We need the link between upper arm and forearm on the left arm of a hand-moved puppet controller. It turns with the upper arm's twist spindle and carries the elbow's bearing. Datum: the point on the upper arm's axis level with the elbow.

From above comes the spindle, 7.97 mm with a flat and an M3 end thread; it enters at 27.5 mm up and ends at 17.8. Two M2.5 set screws come in from behind: one at 25 mm up, through the spindle to the sensor's shaft inside it, and one at 19.3 on the spindle's flat. Two 3 mm stop pins meet flats 19 mm apart, 13.9 mm inboard, with 116 N; the pins reach down to 20.6 mm up.

The elbow's axis runs left to right, 2.5 mm ahead. Its 10.03 mm bush lies from 19.9 to 9.9 mm inboard, and an 11.55 mm sensor collar enters from 27 mm inboard. An M3 set screw from behind holds the collar, 24 mm inboard. The sensor's cable has a clip in front, on an M3 screw 17.5 mm inboard and 7.6 mm down. A 20 mm thrust ring starts 11.9 mm inboard, with a 13.6 mm opening round the bush.

The forearm's bumper lands 13.6 mm up and 8 mm behind the elbow's axis, with 200 N. At full bend, 120 degrees, the forearm meets the link's front edge at the same height, 9.5 mm ahead of the datum, with 125 N. Tilt at the elbow is 1.6 N m. One a year.

The bush needs support right up to 9.9 mm inboard, but the thrust ring already starts at 11.9. So the 15 mm leg ends in a round nose, 13.4 mm across, that passes inside the ring and backs the bush to its end. That leaves a wall of only 1.7 mm round a pressed bush, which is why I choose 7075-T6.

The rest is an L milled from a block 19 mm thick, the width that the stop pins want. A flat underside at 13.6 mm meets the bumper. The top takes the spindle in a blind 8 mm seat, 9.7 mm deep, over a 2 mm web with a counterbore for the end screw.

The leg is bored from its inboard face in one line, 11.6 mm for the collar and 10 mm for the bush, so sensor and spindle share an axis. A 15 mm bevel removes the unused outer corner but leaves the pins about 5 mm of flat to meet.

The model, in FreeCAD:

```python
"""Left elbow yoke."""

import FreeCAD as App
import Part
from FreeCAD import Vector
from math import cos, radians, sin

LEAD_IN = 0.3  # chamfer at the mouths of bores and the ends of spigots
COLLAR_SCREW_AT = 3
SEAT_START = 7.1
LINK_AT = 20
SHAFT_SCREW_AT, LOCK_SCREW_AT, SPINDLE_END, END_SCREW_AT = 22.5, 28.2, 29.7, 31.7
LEG_T, BOSS_END, NOSE_D = 15, 17.2, 13.4  # the leg's thickness, and its nose's end, from the leg's inboard face; the nose's diameter
REAR_BORE = 11.6
BUSH_D = 10
SPINDLE_HOLE = 8
END_SCREW_ROOM = 6.2
LINK_SCREW = 2.5
YOKE_T = 19
UPPER_L = 125
LINK_FLAT = 7
LEG_OUT = LINK_FLAT + LINK_AT
LEG_IN = LEG_OUT - LEG_T
WINDOW_END = 77.5
YOKE_END, YOKE_BEVEL, YOKE_FOOT = 9, 15, 10.4
YOKE_TOP = UPPER_L - WINDOW_END - LINK_AT
YOKE_UNDER, ELBOW_AHEAD = 13.6, 2.5  # with these the forearm meets the yoke's edge at full bend
X, Y, Z = Vector(1, 0, 0), Vector(0, 1, 0), Vector(0, 0, 1)

PITCH = {2.5: 0.45, 3: 0.5}
CLEARANCE = {3: 3.4}
DRILL_POINT = 0.3  # its length, in diameters


def turned(profile, at, along):
    """Revolves (diameter, height) corners about the line from that point."""
    points = [Vector(d / 2, 0, z) for d, z in profile]
    section = Part.Face(Part.makePolygon(points + points[:1]))
    solid = section.revolve(Vector(0, 0, 0), Z, 360)
    return solid.transformed(App.Placement(at, App.Rotation(Z, along)).toMatrix())


def tapped(at, along, size, depth):
    d = size - PITCH[size]
    end = depth + 3.5 * PITCH[size]  # to the drill's point
    profile = [(0, -0.1), (size, -0.1), (size, depth), (d, depth), (d, end - DRILL_POINT * d), (0, end)]
    return turned(profile, at, along)


def radial(centre, outward, radius, size=3, bore=SPINDLE_HOLE):
    """A set screw's hole, from the surface at that radius into a bore."""
    return tapped(centre + outward * radius, outward * -1, size, radius - bore / 2 + 3 * PITCH[size])


LINK_SCREWS = (SHAFT_SCREW_AT - LINK_AT, LOCK_SCREW_AT - LINK_AT)
YOKE_SCREW_WAY = Vector(cos(radians(95)), sin(radians(95)), 0)  # the key passes beside the rear stop pin
CLIP_THREAD = 7
YOKE_HOLES = [
    radial(Vector(COLLAR_SCREW_AT - LEG_OUT, -ELBOW_AHEAD, 0), Y, YOKE_T / 2 + ELBOW_AHEAD, bore=REAR_BORE),
    *(radial(Z * (YOKE_TOP - depth), YOKE_SCREW_WAY, YOKE_T / 2 + 0.3, LINK_SCREW) for depth in LINK_SCREWS),
    tapped(Vector(-17.5, -YOKE_T / 2, -7.6), Y, 3, CLIP_THREAD),
]


def joint_bore(at, along, end):
    """From the rear, in one line: the collar's bore, and the bush's seat behind a shoulder."""
    profile = [(0, 0), (REAR_BORE + 2 * LEAD_IN, 0), (REAR_BORE, LEAD_IN), (REAR_BORE, SEAT_START),
               (BUSH_D + 2 * LEAD_IN, SEAT_START), (BUSH_D, SEAT_START + LEAD_IN), (BUSH_D, end), (0, end)]
    return turned(profile, at, along)


def link_bore(at, along, length):
    """The blind H7 seat of the spindle's end, and the end screw's hole and counterbore from the far side."""
    floor, seat = SPINDLE_END - LINK_AT, END_SCREW_AT - LINK_AT
    mouth = SPINDLE_HOLE + 2 * LEAD_IN
    profile = [(0, -0.1), (mouth, -0.1), (mouth, 0), (SPINDLE_HOLE, LEAD_IN), (SPINDLE_HOLE, floor),
               (CLEARANCE[3], floor), (CLEARANCE[3], seat), (END_SCREW_ROOM, seat), (END_SCREW_ROOM, length), (0, length)]
    return turned(profile, at, along)


outline = [(YOKE_END, YOKE_TOP), (YOKE_BEVEL - LEG_OUT, YOKE_TOP), (-LEG_OUT, YOKE_TOP - YOKE_BEVEL), (-LEG_OUT, -YOKE_FOOT),
           (-LEG_IN, -YOKE_FOOT), (-LEG_IN, YOKE_UNDER), (YOKE_END, YOKE_UNDER)]
corners = [Vector(x, -YOKE_T / 2, z) for x, z in outline]
yoke = Part.Face(Part.makePolygon(corners + corners[:1])).extrude(Y * YOKE_T)

elbow = Vector(-LEG_OUT, -ELBOW_AHEAD, 0)
nose = Part.makeCylinder(NOSE_D / 2, BOSS_END, elbow, X)  # the nose backs the bush to its end
yoke = yoke.fuse(nose).removeSplitter()

yoke = yoke.cut(link_bore(Z * YOKE_TOP, Z * -1, YOKE_TOP - YOKE_UNDER))
yoke = yoke.cut(joint_bore(elbow, X, BOSS_END))
for hole in YOKE_HOLES:
    yoke = yoke.cut(hole)
yoke = yoke.removeSplitter()

result = yoke.mirror(Vector(0, 0, 0), X)
Part.show(result)
```
